- Insulates the back of a heated plate in a lid and presses its foil heater flat.
- Datum: centre of the plate, 73 x 48.
- Heater on the plate: 54 x 44 x 0.3, at up to 110 °C.
- The lid's ceiling is 7 above the heater.
- Four round bosses, 7.4 across, stand at (±32, ±17) between ceiling and plate.
- On the heater sit a sensor and a cut-out, together 16 wide and 4 high, from y 8 to 16. Their leads run to the rear, toward +y.
- The lid's outside must stay below 70 °C.
- 3,000 a year, one in each lid.

At 110 °C silicone foam is the safe choice. The sheet is 8 mm thick and the room 7 mm, so it is squeezed by an eighth. That holds the heater down without loading the plate's screws much.

Its outline is the plate's full 73 x 48 mm, since any bare strip would heat the lid's top. Each corner is cut away by 8.2 x 10.7 mm, exactly to the bosses. A notch in the rear edge, 18 mm wide and 17 mm deep, leaves 1 mm round the sensor and cut-out and lets the leads out. The foam would otherwise bear on these parts and be held off the heater round them.

All cuts go straight through, so one steel-rule die makes the piece.

The part in build123d (millimetres):

```python
"""Lid foam."""

from build123d import *

POST_D = 7.4
PLATE_L = 73
PLATE_W = 48
PLATE_SCREWS = [(x, y) for x in (-32, 32) for y in (-17, 17)]
PAD_T = 8

x, y = PLATE_SCREWS[-1]
with BuildPart() as p:
    with BuildSketch():
        Rectangle(PLATE_L, PLATE_W)
        with GridLocations(PLATE_L, PLATE_W, 2, 2):  # for the bosses
            RectangleRounded(PLATE_L - 2 * x + POST_D, PLATE_W - 2 * y + POST_D, POST_D / 2, mode=Mode.SUBTRACT)
        with Locations((0, PLATE_W / 2)):  # for the heater's cut-out and leads
            RectangleRounded(18, 34, 2, mode=Mode.SUBTRACT)
    extrude(amount=PAD_T)

result = p.part
```
